Two posts hold up the rear of a small quadcopter's top deck, 22 mm above its floor. At each end a plate 2 mm thick is fixed by an M3 x 8 button screw on the post's axis. A soft antenna holder is pushed down over the upper 11 mm of both posts, which stand 25 mm apart, and grips them by stretching; it is moulded for a diameter of 5 mm. If the craft lands upside down on one rear corner, a post may take 100 N along its length. It works outdoors among dust and grass, and 1,600 posts are made a year.

A plain round post suits both the screws and the sleeve that stretches over it, so this is a turned part: 5 mm bar, 22 mm long, in anodised 7075-T6.

The M3 x 8 screws pass through 2 mm of plate and enter 6 mm. Each end is threaded 7 mm deep, so the screw clamps the plate before it runs out of thread. The 2.5 mm tapping hole goes right through, which saves weight.

Round the thread the wall is 1 mm. That section has 12.6 mm², so 100 N gives about 8 MPa, and strength is no concern along the axis. The strong alloy is there for the threads, which are undone whenever the deck comes off. A 0.2 mm chamfer at both ends keeps the edge from cutting the sleeve as it goes on.

The model, in build123d:

```python
"""Standoff."""

from build123d import *

DECK = 22
STANDOFF_D = 5
STANDOFF_THREAD = 7
LEAD_IN = 0.2
UP, DOWN = (Align.CENTER, Align.CENTER, Align.MIN), (Align.CENTER, Align.CENTER, Align.MAX)

with BuildPart() as part:
    Cylinder(STANDOFF_D / 2, DECK, align=UP)
    chamfer(part.edges().filter_by(GeomType.CIRCLE), LEAD_IN)
    Hole(1.25)
    for z, align in ((0, UP), (DECK, DOWN)):
        with Locations((0, 0, z)):
            Cylinder(1.5, STANDOFF_THREAD, align=align, mode=Mode.SUBTRACT)

result = part.part
```
